This part closes the rear of a servo motor's housing, carries the rear bearing and houses the feedback unit; 5,000 a year. Z = 0 is the joint, Z runs rearward. The housing is 142 square with R16 corners and a 134 bore 6.3 deep. Four M5 tie rods on a 165 circle at 45° reach Z 9; a 3 mm dowel at (23, 66.3) reaches Z 4. A 6204 bearing (47 x 14) ends at Z 1 and must slide against a wave spring, 46.5 x 39, in 2 mm of room. It carries 270 N across and up to 165 N from the spring. The feedback carrier's flange, 92 x 2.2, rests at Z 17 under three M3 clamps at radius 51. A cover closes Z 46, on a 1.5 mm gasket, with M4 screws at (63.5, -36) and each 90° on, centred on 133.6. An M12 x 1.5 access plug, its 18.5 head on a 12 x 1.5 O-ring, enters from -X at Z 12; through its hole a key reaches the feedback unit's set screw on the shaft. A 4 mm harness passes at (0, 55.7), its 12 x 7.7 plug first, and sits there in a slit grommet. Coolant spray, IP64.

Bearing, carrier and cover must share one axis, so I put all their seats in one casting and turn them. At 5,000 a year that is a pressure die casting in A380, with a slide for the plug's hole. The outside tapers 0.8° a side for the die. The walls are about 4 mm at the rear, and the web is 4.5 mm.

The spigot is 133.93 across and 6 long. Its groove leaves 1.6 mm for a 2 mm O-ring, a 20% squeeze. The bearing seat is 47.01, so the ring can slide, and runs to a floor at Z 3 for the spring. Its hub leaves 4.5 mm of wall, and four spokes tie it to the corners.

The carrier's recess is 2 mm deep for a 2.2 mm flange, so the clamps bear on the flange first. Corner posts hold 11 mm of thread for each tie rod, which uses 9 mm of it. The harness hole is 16 x 10.5, and a notch in each side lets the cover be pried off.

The model, in CadQuery:

```python
"""Rear shield. Z = 0 is the joint; stations (..._X) are measured from the motor's front flange face, 210 ahead of it."""

import math
import cadquery as cq

SIDE, BODY_R = 142, 16
SHIELD_X = 210
COVER_X = 256
STOCK = 0.5
DRAFT_OUT, DRAFT_IN = 1.5, 3
GASKET_GAP = 1.2
RIM_W = 1.4
PITCH = {2.5: 0.45, 3: 0.5, 4: 0.7, 5: 0.8, 6: 1, 8: 1.25}
LEAD_IN = 0.5
BOLT_CIRCLE = 165
REGISTER_D, REGISTER_H, REGISTER_BORE, REGISTER_PLAY = 134, 6, 127, 0.07  # the spigot in the housing's bore
RING_GROOVE_D = 130.8
RING_GROOVE_W = 2.7
RING_GROOVE_AT = 1.3
DOWEL_AT = (23, 66.3)
DOWEL_D = 3
DOWEL_DEPTH = 4.5
DOWEL_PLAY = 0.2
REAR_BEARING, REAR_BEARING_X = (20, 47, 14), 197  # 6204
WAVE_H = 2
BEARING_GRIP = 0.01
SHIELD_TAPER = 0.8  # the die's draft on the rear shield's sides
WEB_T, ROOM_SIDE, ROOM_R = 4, 132.4, 11.5
REAR_HUB_R, SPRING_BORE = 28, 28
COVER_SCREW_AT = (63.5, -36)
COVER_PILOT_D = 133.6
COVER_PILOT_H = 4
HARNESS_HOLE_AT = (0, 55.7)
HARNESS_HOLE = (16, 10.5)
HARNESS_HOLE_R = 3
PLUG_X = 222
PLUG_RECESS_D = 20
PLUG_RECESS_DEPTH = 4
PLUG_THREAD = 12
PLUG_PITCH = 1.5
PLUG_BOSS_L = 12
SMALL_RING_DEPTH = 1.2
NOTCH, NOTCH_Z = (8, 1.5, 3), -40  # pry notches, one in each side: wide, deep, long
CARRIER_X = 227
CARRIER_FLANGE_D = 92
CARRIER_SUNK = 2
CLAMP_R = 51
SHIELD_L = COVER_X - SHIELD_X
SHIELD_END_SIDE = SIDE - 2 * SHIELD_L * math.tan(math.radians(SHIELD_TAPER))
SHIELD_END_R, REBATE_Z = BODY_R - (SIDE - SHIELD_END_SIDE) / 2, SHIELD_L - GASKET_GAP
SPRING_SEAT_X = REAR_BEARING_X + REAR_BEARING[2] + WAVE_H


def tan(degrees):
    return math.tan(math.radians(degrees))


def polar(r, degrees):
    return r * math.cos(math.radians(degrees)), r * math.sin(math.radians(degrees))


def circle_of(r, count, start=0):
    return [polar(r, start + 360 * k / count) for k in range(count)]


def corners_of(length, width):
    return [(i * length / 2, j * width / 2) for i, j in ((1, 1), (-1, 1), (-1, -1), (1, -1))]


TIE_RODS = circle_of(BOLT_CIRCLE / 2, 4, 45)
COVER_SCREWS = circle_of(math.hypot(*COVER_SCREW_AT), 4, math.degrees(math.atan2(COVER_SCREW_AT[1], COVER_SCREW_AT[0])))
CLAMP_SCREWS = circle_of(CLAMP_R, 3)
ROD_TAP = (5, 11)
COVER_TAP = (4, 10)
CLAMP_TAP = (3, 7)


def turned(points):
    """A section (radius, z), revolved about Z."""
    return cq.Workplane("XZ").polyline(points).close().revolve(360, (0, 0), (0, 1))


def rounded(size, radius):
    return cq.Sketch().rect(*size).vertices().fillet(radius)


def drafted(size, radius, z, height, draft, at=(0, 0)):
    """A rounded block that has the given size at z and narrows from there; a negative draft widens it."""
    inset = abs(height) * tan(draft)
    end = rounded([side - 2 * inset for side in size], radius - inset)
    return (
        cq.Workplane("XY", origin=(*at, z))
        .placeSketch(rounded(size, radius), end.moved(cq.Location((0, 0, height))))
        .loft()
    )


def bosses(places, d, foot, top, draft=DRAFT_OUT):
    """Cones that are d across at top and widen toward foot: bosses, or the holes that core pins leave."""
    wide = d / 2 + (top - foot) * tan(draft)
    cone = cq.Solid.makeCone(wide, d / 2, top - foot)
    return cq.Workplane("XY", origin=(0, 0, foot)).pushPoints(places).eachpoint(lambda loc: cone.moved(loc))


def rib(start, end, thick, foot, top, draft=2):
    """A drafted wall along X, of the given thickness at its top."""
    wide = thick / 2 + abs(top - foot) * tan(draft)
    return (
        cq.Workplane("YZ", origin=(start, 0, 0))
        .polyline([(-thick / 2, top), (thick / 2, top), (wide, foot), (-wide, foot)])
        .close()
        .extrude(end - start)
    )


def blind(places, d, depth, way=-1):
    """Flat-bottomed holes at the points of a workplane; way is the side of it they go to."""
    return places.circle(d / 2).extrude(way * depth)


def tapped(places, d, depth, way=-1):
    """A blind thread, and its core hole 1.6 pitches deeper."""
    return blind(places, d, depth, way).union(blind(places, d - PITCH[d], core_depth(d, depth), way))


def core_depth(d, depth):
    return round(depth + 1.6 * PITCH[d], 1)


def at_height(z, points):
    return cq.Workplane("XY", origin=(0, 0, z)).pushPoints(points)


def register(face, way):
    """The finished spigot of a shield, from its joint face to its end, with the O-ring's groove."""
    r, groove = (REGISTER_D - REGISTER_PLAY) / 2, RING_GROOVE_D / 2
    steps = [(r, 0), (r, RING_GROOVE_AT), (groove, RING_GROOVE_AT), (groove, RING_GROOVE_AT + RING_GROOVE_W), (r, RING_GROOVE_AT + RING_GROOVE_W),
             (r, REGISTER_H - LEAD_IN), (r - LEAD_IN, REGISTER_H)]
    return [(radius, face + way * z) for radius, z in steps]


def cast_register(face, way, stock=STOCK):
    r, bore = REGISTER_D / 2 + stock, REGISTER_BORE / 2
    return [(r + 0.2, face), (r, face + way * REGISTER_H), (bore, face + way * REGISTER_H), (bore - 0.3, face)]


OVER = SIDE * 0.71  # a radius beyond the corners
REAR_HUB_Z, SPRING_SEAT_Z = REAR_BEARING_X - 1 - SHIELD_X, SPRING_SEAT_X - SHIELD_X
CARRIER_Z, PLUG_Z = CARRIER_X - SHIELD_X, PLUG_X - SHIELD_X
REAR_SEAT_R = (REAR_BEARING[1] + BEARING_GRIP) / 2
REAR_BORE = [(REAR_SEAT_R + LEAD_IN, REAR_HUB_Z), (REAR_SEAT_R, REAR_HUB_Z + LEAD_IN), (REAR_SEAT_R, SPRING_SEAT_Z)]
CARRIER_SEAT = [(CARRIER_FLANGE_D / 2 + 0.3, CARRIER_Z + CARRIER_SUNK), (CARRIER_FLANGE_D / 2, CARRIER_Z + CARRIER_SUNK - 0.3), (CARRIER_FLANGE_D / 2, CARRIER_Z)]
COVER_SEAT = [(COVER_PILOT_D / 2 + 0.3, REBATE_Z), (COVER_PILOT_D / 2, REBATE_Z - 0.3), (COVER_PILOT_D / 2, SHIELD_L - COVER_PILOT_H - 0.5)]
PLUG_FACE = cq.Plane(origin=(-SIDE / 2, 0, PLUG_Z), xDir=(0, 0, 1), normal=(-1, 0, 0))


def plug_core():
    """What the die's slide forms of the side plug's hole."""
    wide, narrow = PLUG_RECESS_D / 2 - STOCK, (PLUG_THREAD - PLUG_PITCH) / 2 - 0.3
    core = turned([(0, 1), (wide, 1), (wide - 0.3, STOCK - PLUG_RECESS_DEPTH), (narrow, STOCK - PLUG_RECESS_DEPTH), (narrow - 0.5, -PLUG_BOSS_L - 1), (0, -PLUG_BOSS_L - 1)])
    return cq.Workplane(obj=core.val().moved(PLUG_FACE.location))


def plug_boss():
    """The boss behind the side plug, its end drafted."""
    r, foot = PLUG_RECESS_D / 2 + 1, WEB_T - 1 - PLUG_Z
    arc_r = r + 0.02
    plane = cq.Plane(origin=(PLUG_BOSS_L - SIDE / 2, 0, PLUG_Z), xDir=(0, 1, 0), normal=(1, 0, tan(DRAFT_OUT)))
    wire = (
        cq.Workplane(plane)
        .moveTo(-r, 0)
        .threePointArc((0, arc_r - math.sqrt(arc_r**2 - r**2)), (r, 0))
        .lineTo(r + 0.5, foot)
        .lineTo(-r - 0.5, foot)
        .close()
        .val()
    )
    face = cq.Face.makeFromWires(wire)
    return cq.Workplane(obj=cq.Solid.extrudeLinear(face, cq.Vector(2 - PLUG_BOSS_L, 0, 0)))


def rear_casting():
    """The rear shield as it leaves the die."""
    top, seat = SHIELD_L + STOCK, CARRIER_Z + CARRIER_SUNK + STOCK
    room = drafted((ROOM_SIDE, ROOM_SIDE), ROOM_R, top, WEB_T - top, DRAFT_OUT).faces("<Z").edges().fillet(1.5)
    part = (
        drafted((SIDE, SIDE), BODY_R, -STOCK, top + STOCK, SHIELD_TAPER)
        .cut(room)
        .cut(drafted((SHIELD_END_SIDE - 2 * RIM_W,) * 2, SHIELD_END_R - RIM_W, REBATE_Z, top - REBATE_Z, -DRAFT_OUT))
    )
    notch = cq.Workplane("XY", origin=(-SIDE / 2, NOTCH_Z, SHIELD_L - NOTCH[2])).box(
        2 * NOTCH[1] + SIDE - SHIELD_END_SIDE, NOTCH[0], NOTCH[2] + 1, centered=(True, True, False)
    )
    for k in range(4):
        part = part.cut(notch.rotate((0, 0, 0), (0, 0, 1), 90 * k))

    # spigot, bearing hub and the ring that takes the feedback carrier
    part = part.union(turned(cast_register(0, -1)))
    hub = turned([(0, REAR_HUB_Z), (REAR_HUB_R, REAR_HUB_Z), (REAR_HUB_R + 0.5, -STOCK), (REAR_HUB_R + 3, -STOCK), (REAR_HUB_R + 3, WEB_T),
                  (REAR_HUB_R - 2, SPRING_SEAT_Z + 3.5), (0, SPRING_SEAT_Z + 3.5)])
    part = part.union(hub.edges(cq.selectors.RadiusNthSelector(2)).fillet(1.5))
    part = part.cut(
        turned([(0, REAR_HUB_Z), (REAR_SEAT_R - STOCK, REAR_HUB_Z), (REAR_SEAT_R - STOCK - 0.7, SPRING_SEAT_Z - STOCK), (SPRING_BORE / 2 + 0.3, SPRING_SEAT_Z - STOCK),
                (SPRING_BORE / 2, SPRING_SEAT_Z + 3.5), (0, SPRING_SEAT_Z + 3.5)])
    )
    r = CARRIER_FLANGE_D / 2
    ring = turned([(r - 2.9, WEB_T), (r - 2.2, seat), (r + 2, seat), (r + 2.7, WEB_T)])
    ring = ring.cut(rib(-r - 5, -r + 5, 10, seat, WEB_T, DRAFT_IN))  # the key's way from the side plug's hole to the feedback unit's set screw on the shaft
    part = part.union(ring)
    spoke = rib(REAR_HUB_R - 3, BOLT_CIRCLE / 2, 2.5, WEB_T - 1, WEB_T + 5)
    for k in range(4):
        part = part.union(spoke.rotate((0, 0, 0), (0, 0, 1), 45 + 90 * k))

    # bosses
    part = part.union(bosses(CLAMP_SCREWS, 7.5, WEB_T - 1, seat))
    post, reach = core_depth(*ROD_TAP) + 3, TIE_RODS[0][0]
    inside = cq.Workplane("XY").box(SIDE - 4, SIDE - 4, post, centered=(True, True, False)).edges("|Z").fillet(BODY_R - 2)
    for corner in corners_of(2 * reach + 10, 2 * reach + 10):
        part = part.union(drafted((20, 20), 5, post, WEB_T - 1 - post, -DRAFT_OUT, corner).intersect(inside))
    return (
        part.cut(bosses(circle_of(BOLT_CIRCLE / 2 + 6.5, 4, 45), 2.6, -STOCK, 9, DRAFT_IN))
        .union(bosses(COVER_SCREWS, 8, WEB_T - 1, REBATE_Z, SHIELD_TAPER))
        .cut(bosses([(x * 1.02, y * 1.02) for x, y in COVER_SCREWS], 2.6, -STOCK, 9, DRAFT_IN))
        .union(bosses([DOWEL_AT], 7, WEB_T - 1, DOWEL_DEPTH + 3.5))
        .union(plug_boss())
        .cut(plug_core())
        .cut(drafted(HARNESS_HOLE, HARNESS_HOLE_R, -STOCK, WEB_T + STOCK, -DRAFT_IN, HARNESS_HOLE_AT))
        .cut(bosses(TIE_RODS, 2.8, -STOCK, ROD_TAP[1] - 2, DRAFT_IN))
    )


spigot = register(0, -1)
result = (
    rear_casting()
    .cut(turned([*spigot, (spigot[-1][0], -8), (OVER, -8), (OVER, 0)]))
    .cut(turned([(0, REAR_HUB_Z), *REAR_BORE, (0, SPRING_SEAT_Z)]))
    .cut(turned([(0, CARRIER_Z), (0, SHIELD_L + 1), (OVER, SHIELD_L + 1), (OVER, SHIELD_L), (COVER_SEAT[0][0], SHIELD_L), *COVER_SEAT, (CLAMP_R + 5, COVER_SEAT[-1][1]),
                 (CLAMP_R + 5, CARRIER_SEAT[0][1]), *CARRIER_SEAT]))
    .cut(tapped(at_height(0, TIE_RODS), *ROD_TAP, way=1))
    .cut(blind(at_height(0, [DOWEL_AT]), DOWEL_D + DOWEL_PLAY, DOWEL_DEPTH, way=1))
    .cut(tapped(at_height(REBATE_Z, COVER_SCREWS), *COVER_TAP))
    .cut(tapped(at_height(CARRIER_Z + CARRIER_SUNK, CLAMP_SCREWS), *CLAMP_TAP))
    .cut(blind(cq.Workplane(PLUG_FACE), PLUG_RECESS_D, PLUG_RECESS_DEPTH))
    .cut(blind(cq.Workplane(PLUG_FACE), PLUG_THREAD + 4, PLUG_RECESS_DEPTH + SMALL_RING_DEPTH))
    .cut(blind(cq.Workplane(PLUG_FACE), PLUG_THREAD, PLUG_BOSS_L + 1))
)
```
